Eight of these carry and guide the rubber tracks of a toy bulldozer, which makes 480,000 a year. Each turns between the hull and a side frame. From the track's centre plane, a hull boss ends 10.3 mm inward, and a 3 mm peg stands 8.5 mm out from it. The frame's inner face lies 10.3 mm outward and has a 3.2 mm through hole, 1.5 mm deep. The belt is 20 mm wide, with two rows of lugs that leave 13.2 mm free between them. On the lower run, the axis lies 6.6 mm above the straight line on which the belt's inner face runs. The roller turns at about 400 rpm and may carry the whole laden toy, 5 N. It goes onto its peg before the frame is fitted, and must stay there.

With 480,000 a year, one shape has to serve every place, and it has to hold its own position while the frame goes on. I mould it in ABS with its journals in one piece, so there is no axle to buy.

A 3.2 mm bore, 8.7 mm deep, takes the hull's peg and keeps the roller level. On the other side a 3 mm stub, 2.1 mm long with a chamfered tip, finds the frame's hole. The hubs' shoulders are 20.2 mm apart in a gap of 20.6 mm, so it floats by 0.4 mm.

The rim is 13 mm across, 0.1 mm clear of the belt's straight run, and takes load as soon as the belt gives. It is 12.4 mm wide and runs between the lugs with 0.4 mm each side, which keeps the belt from wandering. A rim of about 1.4 mm on a 1.6 mm web keeps the wall even there. The outer hub is solid and up to 4.5 mm thick, so it cools last, sets the moulding cycle and may hold a void. Its strength can spare that: if the stub took all 5 N, 11 mm from the web, they would bend the hub with 55 N mm, which is 6 MPa where ABS bears about 40. The mould parts at the middle.

The part in CadQuery (millimetres):

```python
"""Roller. Runs on a peg of the hull, which holds it level until the frame takes its stub."""

import cadquery as cq

DRAFT = 1
RIB_DRAFT = 0.6
PLAY = 0.2  # running fits between mouldings
LEAD_IN, FUNNEL = 0.3, 0.5  # chamfers: in general, and where a fit is found blind
TRACK_W = 40
WHEEL_WIDTH = 12.4
ROLLER_R = 6.5
STUB_D, STUB_L, ROLLER_PEG_L, ROLLER_HUBS = 3, 2.1, 8.5, (5.4, 4.5)  # hubs: inner, outer
FRAME_W = (50.3, 51.8)

ROLLER_SHOULDER = FRAME_W[0] - PLAY - TRACK_W

half = WHEEL_WIDTH / 2
roller = (
    cq.Workplane("XY")
    .circle(ROLLER_R)
    .extrude(half, taper=RIB_DRAFT)
    .faces(">Z")
    .workplane()
    .circle(ROLLER_R - 1.4)
    .cutBlind(-(half - 0.8), taper=DRAFT)
    .mirror("XY", union=True)
)

for d, end in zip(ROLLER_HUBS, (-ROLLER_SHOULDER, ROLLER_SHOULDER)):
    roller = roller.union(cq.Workplane("XY").circle(d / 2).extrude(end, taper=RIB_DRAFT))

stub = (
    cq.Workplane("XY", origin=(0, 0, ROLLER_SHOULDER))
    .circle(STUB_D / 2)
    .extrude(STUB_L)
    .faces(">Z")
    .chamfer(FUNNEL)
)

mouth = cq.Workplane("XY", origin=(0, 0, -ROLLER_SHOULDER))
bore = mouth.circle((STUB_D + PLAY) / 2).extrude(ROLLER_PEG_L + PLAY, taper=RIB_DRAFT)
lead_in = mouth.circle((STUB_D + PLAY) / 2 + LEAD_IN).extrude(1.5 * LEAD_IN, taper=45)

result = roller.union(stub).cut(bore).cut(lead_in)
```
